A seal between a printed plastic box and its metal lid, on equipment that is hosed down (IP66) and opened whenever the battery is changed. Sizes count from the box's middle.

- Box rim: 84 x 122 mm outside with 8 mm corner radii, 3 mm wide. At each corner a post widens it inward to x = 31.1 and y = 50.5 mm.
- The lid comes to rest on four round bosses, 6 mm in diameter, at (±36, ±55.5). They hold it 1 mm off the rim.
- The printed rim is slightly rough and not quite flat.
- The lid's screws are small, M3, so the seal must be soft.
- 20 a year, plus spares.

The gap is fixed at 1 mm, so the free thickness sets the squeeze. Closed-cell foam 1.5 mm thick is pressed by a third. That fills a rough printed rim with little force on the M3 screws, and closed cells don't soak up water.

It is cut by laser from sheet, which needs no die for 20 a year. The outline follows the rim, 3 mm wide along the sides and wider at the posts, in one closed piece without a joint to leak.

The four holes are 6.2 mm, which clears the bosses by 0.1 mm all round. Foam therefore never gets under a boss, and the gap stays 1 mm however hard the screws are turned. About 1.8 mm of foam remains between each hole and the inside of the box, so the screws lie outside the seal.

The model, in build123d:

```python
"""Box gasket."""

import math
from build123d import *

GASKET_T = 1.5
BOSS_PLAY = 0.2
BOSSES = {3: 6, 4: 7, 5: 8}
BOX_W = 84
BOX_L = 122
BOX_R = 8
BOX_WALL = 3
BOX_LID_SCREWS = [(x, y) for x in (-36, 36) for y in (-55.5, 55.5)]
DOWN = (Align.CENTER, Align.CENTER, Align.MAX)


def plain_hole(d, depth):
    Cylinder(d / 2, depth, align=DOWN, mode=Mode.SUBTRACT)


def boss_hole(m):
    plain_hole(BOSSES[m] + BOSS_PLAY, GASKET_T)


def box_mouth():
    with BuildSketch() as mouth:
        Rectangle(BOX_W - 2 * BOX_WALL, BOX_L - 2 * BOX_WALL)
        with Locations(*[(1.1 * x, y + math.copysign(2.5, y)) for x, y in BOX_LID_SCREWS]):
            RectangleRounded(17, 15, 4, mode=Mode.SUBTRACT)  # posts for the lid's screws
    return mouth.sketch


with BuildPart() as gasket:
    with BuildSketch():
        RectangleRounded(BOX_W, BOX_L, BOX_R)
        add(box_mouth(), mode=Mode.SUBTRACT)
    extrude(amount=-GASKET_T)
    with Locations(*BOX_LID_SCREWS):
        boss_hole(3)

result = gasket.part
```
